If a robot axis runs away, this pin has to stop it. Each robot has two, one under the turret and one on the upper arm, so we need 3,000 a year.

Measure from the host's face. The pin sits in a 30 mm H7 bore, for which the hosts have up to 55 mm of depth. Outside, nothing is in the way up to 43 mm. A urethane sleeve, 16 mm bore, 24 mm outside and 13 mm long, goes on the outer end for slow touches. A cast lug strikes 30 mm from the face on the turret, and 25 mm on the arm.

At full speed, with the robot stretched out, the pin must take up 520 J on the turret and 380 J on the arm. It may be spoiled by that, but the host may not: keep the pressure in the bore below 160 MPa. It lives among dust and spatter.

A rigid pin would pass any force on to its host, so this one bends. It is turned from S355, a ductile steel.

The neck is 22 mm thick and the shank 30, so the bend stays outside the bore. At a flow stress of 450 MPa the neck yields at 22³ / 6 × 450 = 800 N m. That limits the force to 27 kN on a lever of 30 mm and 32 kN on 25. The 520 J bend it 37°, the 380 J 27°. Whether it does so without cracking has to be tested.

The shank is 50 mm long. On the arm the bore then sees 32,000 / (30 × 50) × 7 = 149 MPa, and on the turret 135. With 40 mm the turret's would reach 189. A 26 mm neck would raise the arm's to about 246.

The end steps down to 16 mm for the sleeve, from 27 to 40 mm out. The shank is 0.04 mm oversize for its press fit. Zinc covers the rest.

The model, in build123d:

```python
"""Stop pin."""

import math
from collections import namedtuple
from build123d import *

Flat = namedtuple("Flat", "face outline level stock")
Bore = namedtuple("Bore", "face at d top floor cored lead boss", defaults=(0, 0, 0))  # a boss is left standing in its middle
Notch = namedtuple("Notch", "face start end top floor")
DRILL_POINT = 140
NOTCH_WIDTH = 4


def polar(r, angle, about=(0, 0)):
    return about[0] + r * math.cos(math.radians(angle)), about[1] + r * math.sin(math.radians(angle))


Stop = namedtuple("Stop", "name depth neck reach")
MAIN_STOP = Stop("Stop pin", 50, 22, 40)
STOP_SHANK = 30
STOP_TIGHT = 0.04
STOP_D = 16
BUFFER_H = 13


def direction(face):
    return Vector(*[(face[1] == a) * (1 if face[0] == "+" else -1) for a in "XYZ"])


def point(face, spot, level):
    xyz = list(spot[:2])
    xyz.insert("XYZ".index(face[-1]), level)
    return Vector(*xyz)


def seat(face, spot=(0, 0), level=0, spin=0):
    """A place on a face, with z looking out of it."""
    return Plane(point(face, spot, level), (0, 1, 0) if face[1] == "X" else (1, 0, 0), direction(face)).location * Rot(0, 0, spin)


def arcs(outline, inset=0):
    """Start, middle, end and radius of each bend of an outline."""
    rings = [(Vector(u, v), r - inset) for u, v, r in outline]
    normals = [math.atan2((b - a).Y, (b - a).X) - math.acos((ra - rb) / (b - a).length) for (a, ra), (b, rb) in zip(rings, rings[1:] + rings[:1])]
    out = []
    for (centre, r), before, after in zip(rings, normals[-1:] + normals[:-1], normals):
        turn = (after - before) % math.tau if r > 0 else -((before - after) % math.tau)
        out.append((*[polar(r, math.degrees(before + turn * f), tuple(centre)) for f in (0, 0.5, 1)], r))
    return out


def rim(outline, axis="Z", level=0, inset=0):
    if len(outline) == 1:
        return Wire.make_circle(outline[0][2] - inset, Plane(seat("+" + axis, outline[0], level, 250)))
    bends, edges = [(*[point(axis, p, level) for p in bend[:3]], bend[3]) for bend in arcs(outline, inset)], []
    for (start, middle, end, r), following in zip(bends, bends[1:] + bends[:1]):
        if abs(r) > 1e-6:
            edges.append(Edge.make_three_point_arc(start, middle, end))
        edges.append(Edge.make_line(end, following[0]))
    return Wire(edges)


def sketch(outline, axis="Z", level=0, inset=0):
    return Face(rim(outline, axis, level, inset))


def prism(outline, axis, start, end, inset=0):
    return Solid.extrude(sketch(outline, axis, start, inset), direction("+" + axis) * (end - start))


def broken(section):
    """A section with its chamfers drawn out."""
    out = []
    for before, p, after in zip(section[-1:] + section[:-1], section, section[1:] + section[:1]):
        here = Vector(*p[:2])
        out += [tuple(here + (Vector(*q[:2]) - here).normalized() * p[2])[:2] for q in (before, after)] if len(p) > 2 else [p]
    return out


def half_section(section):
    return Face(Wire.make_polygon([(r, 0, z) for r, z in broken(section)]))


def round_body(section, face="+Z", spot=(0, 0), level=0):
    return Solid.revolve(half_section(section), 360, Axis.Z).moved(seat(face, spot, level, 250))


def drill_depth(holes):
    """How deep the drill's full diameter goes."""
    if holes.through:
        return holes.depth + 0.5 + 3.5 * holes.pitch
    return holes.depth + 2 * holes.pitch


def cuts(*features):
    """What the machines take away for these flats, notches, bores and holes."""
    out = []
    for f in features:
        way = 1 if f.face[0] == "+" else -1
        if isinstance(f, Flat):
            out.append(prism(f.outline, f.face[1], f.level, f.level + way * (f.stock + 0.5)))
            continue
        if isinstance(f, Notch):
            out.append(prism([(*end, NOTCH_WIDTH / 2) for end in (f.start, f.end)], f.face[1], f.floor, f.top + way * 0.5))
            continue
        r = f.d / 2
        if isinstance(f, Bore):
            depth = abs(f.top - f.floor)
            section = [(f.boss / 2, 0), (f.boss / 2, -depth), (r, -depth)] + ([(r, -f.lead), (r + f.lead, 0)] if f.lead else [(r, 0)])
        else:
            core, depth, thread = r - f.pitch / 2, drill_depth(f), f.depth + 2 * f.pitch * f.through
            section = [(0, 0), (0, -depth - core / math.tan(math.radians(DRILL_POINT / 2))), (core, -depth)] + [(core, -thread), (r, -thread)] * bool(f.pitch) + [(r, 0)]
        out += [round_body(section, f.face, spot, f.top) for spot in f.at]
    return out


def turned(section, *features):
    with BuildPart() as piece:
        revolve(half_section(section), Axis.Z)
        for feature in features:
            add(cuts(feature), mode=Mode.SUBTRACT)
    return piece.part


def stop_section(stop):
    shank, neck, shoulder = (STOP_SHANK + STOP_TIGHT) / 2, stop.neck / 2, stop.reach - BUFFER_H
    return [(0, -stop.depth), (shank, -stop.depth, 1), (shank, 0), (neck, 0, 1), (neck, shoulder), (STOP_D / 2, shoulder), (STOP_D / 2, stop.reach, 0.8), (0, stop.reach)]


result = turned(stop_section(MAIN_STOP))
```
